- Carries the lever shaft of a limit switch and turns its swing into a plunger's stroke. Datum: joint face x 0 on the plunger's axis, z along the shaft; mm.
- Body: four 2.1 screw holes on a 15.6 square; the head fits at every quarter turn. An O-ring 13 x 1.5 seals on the joint face, within 16.8 diameter.
- Head screws: four, thread-forming, 2.5 x 21; heads 5 across, 2.1 high.
- The machine's surface is 11 from the axis.
- Shaft: 7.92 diameter at x 8.9, foot at z -5.9. Its cam is 7.2 wide, 4.5 high.
- Bush: 14.6 x 5, top at z 18.8, welded in.
- Stop pin: 3 diameter, centre z 12.2, reaching 6.8 from the shaft's axis, toward +x at rest; stops at ±72° under 2.5 N m, from 100 N on the 25 mm lever.
- Plunger: blade 9.2 x 4, end at x 9.9, kept square, moving 4 toward the body.
- Spring guide: 13 diameter, 3.7 deep; barbs at ±z, 14 across, 3.4 wide, backs at x 2.5, holding 13 N.
- Outdoors; no earth.

With no earth, the head must insulate, so it is moulded in PBT-GF30 V0, which also welds to a bush of the same plastic. At 20.8 mm square its plain sides clear the machine's surface by 0.6 mm; with the shaft's boss turned toward the machine, the head must overhang that surface's edge.

One upright core makes the shaft's passage, 8.4 mm at the top and about 8.05 mm at the foot, where it becomes the lower bearing. The same core makes the ledges for the guide's barbs. A way 4.2 mm high keeps the 4 mm blade square to the cam.

Under the bush's seat is a fan-shaped pocket whose flanks meet the pin at 72°. The pin presses there with 2,500 / 5.5 = 455 N over about 2.6 mm of length, so the flanks' feet are rounded to 1.6 mm to cradle it. It may still bed in, which needs a test.

The seat's mouth is chamfered to take the weld's flash. The screw heads sit in corner recesses, 16 mm from the joint.

CAD program (FreeCAD, mm):

```python
"""Head."""

import FreeCAD as App
import Part
from FreeCAD import Vector
from math import cos, radians, sin, tan

DRAFT = 0.5
PLAY = 0.2
EDGE_R = 0.5
HEAD_L, HEAD_W, HEAD_SEAT, HEAD_PITCH, RECESS_R, CROWN_R = 18.2, 20.8, 16, 15.6, 3.1, 1.2
SHAFT_X, BOSS_D, BOSS_TOP = 8.9, 17.4, 18.8
SCREW_CLEAR = 2.8
PASSAGE_D, BORE_FLOOR, CAM_ROOM, BLADE_WAY_W, HEAD_WALL = 8.4, -6.4, (6.4, 7.8), 12, 2
BUSH_D = 14.6
BUSH_H = 5
FLASH_WELL = 0.6
STOP_D = 3
BUSH_Z = BOSS_TOP - BUSH_H
SWING = 72
GUIDE_D = 13
SOCKET_DEPTH = 4
CATCH_X = 2.5
CATCH_W = 3.6
BARB = 0.5
BLADE = (9.2, 4)


def level(z):
    """A level workplane centred on the shaft's axis."""
    return App.Placement(Vector(SHAFT_X, 0, z), App.Rotation())


def across(x):
    """A workplane square to the plunger's axis."""
    return App.Placement(Vector(x, 0, 0), App.Rotation(Vector(1, 1, 1), 120))


def disc(place, r, height, taper=DRAFT):
    """A circle drawn out to a height, up or down, and narrowed by its taper."""
    end_r = r - abs(height) * tan(radians(taper))
    solid = Part.makeCone(r, end_r, abs(height), Vector(0, 0, 0), Vector(0, 0, height))
    solid.Placement = place
    return solid


def rounded(place, length, width, r, height, taper=DRAFT):
    """A rounded rectangle drawn out to a height, up or down, and narrowed by its taper."""
    x, y = length / 2 - r, width / 2 - r
    end_r = r - abs(height) * tan(radians(taper))
    wires = []
    for z, corner_r in ((0, r), (height, end_r)):
        arcs = [
            Part.makeCircle(corner_r, Vector(cx, cy, z), Vector(0, 0, 1), 90 * i, 90 * i + 90)
            for i, (cx, cy) in enumerate([(x, y), (-x, y), (-x, -y), (x, -y)])
        ]
        edges = []
        for arc, following in zip(arcs, arcs[1:] + arcs[:1]):
            start = arc.valueAt(arc.LastParameter)
            end = following.valueAt(following.FirstParameter)
            edges += [arc, Part.makeLine(start, end)]
        wires.append(Part.Wire(edges))
    solid = Part.makeLoft(wires, True, True)
    solid.Placement = place
    return solid


def shaft_way():
    """The shaft's passage narrows to its foot bearing; a keyway beside it makes the ledges for the guide's barbs."""
    passage = disc(level(BUSH_Z), PASSAGE_D / 2, BORE_FLOOR - BUSH_Z)
    length = SHAFT_X - CATCH_X + 1.5 * PLAY
    keyway = rounded(
        level(BUSH_Z),
        length,
        CATCH_W + 4 * PLAY,
        2 * PLAY,
        -BUSH_Z - GUIDE_D / 2 - 2 * BARB,
    ).translated(Vector(-length / 2, 0, 0))
    return passage.fuse(keyway)


head = rounded(across(0), HEAD_W, HEAD_W, EDGE_R + PLAY, HEAD_L)
pitch = HEAD_PITCH + 2 * RECESS_R
recess = rounded(
    across(HEAD_L), 4 * RECESS_R, 4 * RECESS_R, RECESS_R - 0.5, HEAD_SEAT - HEAD_L, taper=2
)
for y in (-pitch / 2, pitch / 2):
    for z in (-pitch / 2, pitch / 2):
        head = head.cut(recess.translated(Vector(0, y, z)))
head = head.removeSplitter()
crown = [
    e
    for e in head.Edges
    if e.CenterOfMass.x > HEAD_L - 0.001
    and min(abs(e.CenterOfMass.y), abs(e.CenterOfMass.z)) < 1
]
head = head.makeFillet(CROWN_R, crown)
boss = disc(level(HEAD_W / 2 - EDGE_R), BOSS_D / 2, BOSS_TOP - HEAD_W / 2 + EDGE_R)
head = head.fuse(boss).removeSplitter()
head = head.makeFillet(EDGE_R, [e for e in head.Edges if e.CenterOfMass.z > BOSS_TOP - 0.001])

# Seat of the bush; sealed in under it, the stop pin sweeps a fan and meets its flanks at full swing
head = head.cut(disc(level(BOSS_TOP), BUSH_D / 2, -BUSH_H))
head = head.cut(  # well for the weld's flash
    disc(level(BOSS_TOP), BUSH_D / 2 + FLASH_WELL, -2 * FLASH_WELL, taper=45)
)
apex = -STOP_D / 2 / sin(radians(SWING))
flanks = [
    (apex + BUSH_D * cos(radians(a)), BUSH_D * sin(radians(a))) for a in (-SWING, 0, SWING)
]
outline = [Vector(x, y, 0) for x, y in [(apex, 0), *flanks, (apex, 0)]]
# Leaning the sweep away from the apex drafts both flanks
lean = (STOP_D + PLAY) * tan(radians(DRAFT)) / sin(radians(SWING))
fan = Part.Face(Part.makePolygon(outline)).extrude(Vector(lean, 0, -STOP_D - PLAY))
fan.Placement = level(BUSH_Z)
fan = fan.common(disc(level(BUSH_Z), (BUSH_D - PLAY) / 2, -STOP_D - PLAY))
head = head.cut(fan).removeSplitter()
cradle = [
    e
    for e in head.Edges
    if isinstance(e.Curve, (Part.Line, Part.LineSegment))
    and abs(e.CenterOfMass.z - (BUSH_Z - STOP_D - PLAY)) < 0.001
]
head = head.makeFillet((STOP_D + PLAY) / 2, cradle)  # the flanks cradle the pin
head = head.cut(shaft_way())

# Socket for the guide, and room for the cam with a way that keeps the plunger's blade square to it
head = head.cut(disc(across(0), (GUIDE_D + PLAY) / 2, SOCKET_DEPTH))
for size in (CAM_ROOM, (BLADE_WAY_W, BLADE[1] + PLAY)):
    head = head.cut(
        rounded(across(SOCKET_DEPTH), *size, EDGE_R, HEAD_L - HEAD_WALL - SOCKET_DEPTH)
    )
screw_hole = disc(across(0), SCREW_CLEAR / 2 + 0.1, HEAD_SEAT)
for y in (-HEAD_PITCH / 2, HEAD_PITCH / 2):
    for z in (-HEAD_PITCH / 2, HEAD_PITCH / 2):
        head = head.cut(screw_hole.translated(Vector(0, y, z)))

result = head.removeSplitter()
Part.show(result)
```
